A toy's drive turret needs a bevel gear on its wheel axle, driven 2:1 by a vertical pinion. The running torque is 18 mN m at 240 rpm, and 90 mN m when the motor stalls.

Measure from the point where the two axes cross.
- Pinion: PA6, 10 straight teeth, module 0.7, 20°, profile shift +0.3. Its teeth lie 4.6 to 7.5 mm above the axle, and its hub comes down to 3.3 mm.
- Axle: 3 mm steel, with a knurl, 3.15 mm over its crests, on the gear's side of the pinion.
- Two cheeks carry the axle; their inner faces are at ±7.7 mm.
- The turret's floor is 7.7 mm below the axle.

The wheels alone would leave the axle 0.3 mm of end play each way, so the gear must also keep the mesh. It runs greased; 100,000 a year.

A ratio of 2:1 on 10 teeth gives 20, with a shift of -0.3 to suit the pinion. The teeth run from 9 to 14.4 mm in diameter, a face of 3 mm along the pitch cone, and the rim clears the floor by 0.5 mm. At stall the tooth force is 90 / 5.85 = 15 N, which bends the teeth with about 30 MPa. Acetal stands that, and it runs well against PA6.

Bevel teeth push the gear away from the pinion, so its position along the axle matters. I let the hub do this: it is 15.1 mm long between cheeks 15.4 mm apart, and its back end bears on the cheek with 0.1 mm of play. At 5.6 mm across it passes under the pinion's hub with 0.5 mm to spare.

Only 7 mm of the hub, on the teeth's side, grips the axle, in a 2.95 mm bore. The rest of the hub is a loose spacer with a bore of at least 3.2 mm. The gear is moulded, with the tool parting behind its disc. The core draws out through the loose bore, so the lead-in of the 2.95 mm bore is only 3.2 mm across where the two meet, a chamfer of 0.125 mm. A chamfer of 0.3 mm would be 3.55 mm across there, and this groove, 0.175 mm deep all round, would lock the core in.

CAD program (CadQuery, mm):

```python
"""Crown gear. The origin is where the two axes cross; z runs along the axle, from the pinion's axis to the back of the gear."""

import math
import cadquery as cq

DRAFT = 0.7
PLAY = 0.1  # taken off the front end of the hub
JOURNAL_RUNNING = 3.2
JOURNAL_PRESSED = 2.95
LEAD_IN = (JOURNAL_RUNNING - JOURNAL_PRESSED) / 2  # no wider than the loose bore, through which the core draws out
SHIFT = 0.3
PINION_T = 10
CROWN_T = 20
BEVEL_MODULE = 0.7  # the last stage is a straight bevel pair with 3 mm of face; the motor's stall bends its teeth with 30 MPa


def polar(start, distance, angle):
    return (start[0] + distance * math.cos(math.radians(angle)), start[1] + distance * math.sin(math.radians(angle)))


CHEEK_X = 7.6
CROWN_TOE, CROWN_D, CROWN_HUB = 9, 14.4, 5.6  # diameters
CROWN_GRIP, CROWN_WEB, CROWN_BACK = 0.6, 4.6, 6.2  # from the turret's axis: where the hub starts to grip, and the faces of the disc


def post(d, z0, z1, draft=DRAFT):
    """A round feature, d across at z0, that narrows toward z1 (a negative draft widens it)."""
    h = abs(z1 - z0)
    end = d / 2 - h * math.tan(math.radians(draft))
    return cq.Solid.makeCone(d / 2, end, h, cq.Vector(0, 0, z0), cq.Vector(0, 0, math.copysign(1, z1 - z0)))


def boss(d, tip, root):
    return post(d, tip, root, -DRAFT)


def bore(d, mouth, bottom):
    """A hole with a lead-in at its mouth."""
    r = d / 2
    profile = [(0, mouth), (r + LEAD_IN, mouth), (r, mouth + LEAD_IN), (r, bottom), (0, bottom)]
    return cq.Workplane("XZ").polyline(profile).close().revolve(360, (0, 0, 0), (0, 1, 0))


def bevel_cone(teeth, mate, shift):
    """Straight bevel teeth on their root cone, with the apex at the origin, longer both ways than the gear. Each is an involute on the back cone."""
    m, cone = BEVEL_MODULE, math.atan2(teeth, mate)
    along, across = cq.Vector(math.sin(cone), 0, math.cos(cone)), cq.Vector(math.cos(cone), 0, -math.sin(cone))
    distance, pitch = m * math.hypot(teeth, mate) / 2, m * teeth / 2 / math.cos(cone)
    base, root, tip = pitch * math.cos(math.radians(20)), pitch + (shift - 1.25) * m, pitch + (shift + 1) * m

    def involute(r):
        return math.sqrt(max(r / base, 1) ** 2 - 1) - math.acos(min(base / r, 1))

    thick = m * (math.pi / 2 + 2 * shift * math.tan(math.radians(20))) - (0.05 if teeth < mate else 0.12)
    foot = max(base, root)
    flank = [polar((0, 0), r, math.degrees(thick / 2 / pitch + involute(pitch) - involute(r))) for r in (foot, (foot + tip) / 2, tip)]

    def section(size):
        left, right = [[((r - pitch) * size, side * t * size) for r, t in flank] for side in (-1, 1)]
        sunk = (root - m / 2 - pitch) * size
        return (
            cq.Workplane(cq.Plane(along * (distance * size), across, along))
            .moveTo(sunk, left[0][1])
            .lineTo(*left[0])
            .threePointArc(left[1], left[2])
            .lineTo(*right[2])
            .threePointArc(right[1], right[0])
            .lineTo(sunk, right[0][1])
            .close()
            .val()
        )

    tooth = cq.Solid.makeLoft([section(0.5), section(1.25)], True)
    rim = (along * distance + across * (root - pitch)) * 1.4
    blank = cq.Solid.makeCone(0, rim.x, rim.z)
    ring = [tooth.rotate(cq.Vector(0, 0, 0), cq.Vector(0, 0, 1), 360 * k / teeth) for k in range(teeth)]
    return cq.Workplane(obj=blank.fuse(*ring).clean())


ends_of_hub = (PLAY - CHEEK_X, CHEEK_X)  # the back of the hub bears on a cheek, and keeps the teeth in mesh
result = (
    bevel_cone(CROWN_T, PINION_T, -SHIFT)
    .intersect(post(CROWN_D, CROWN_BACK, 0))
    .cut(boss(CROWN_TOE, CROWN_WEB, -1))
    .union(post(CROWN_HUB, CROWN_WEB, ends_of_hub[0]))
    .union(post(CROWN_HUB, CROWN_BACK, ends_of_hub[1]))
    .cut(boss(JOURNAL_RUNNING, CROWN_GRIP, ends_of_hub[0]))
    .cut(bore(JOURNAL_PRESSED, CROWN_GRIP, ends_of_hub[1]))
)
```
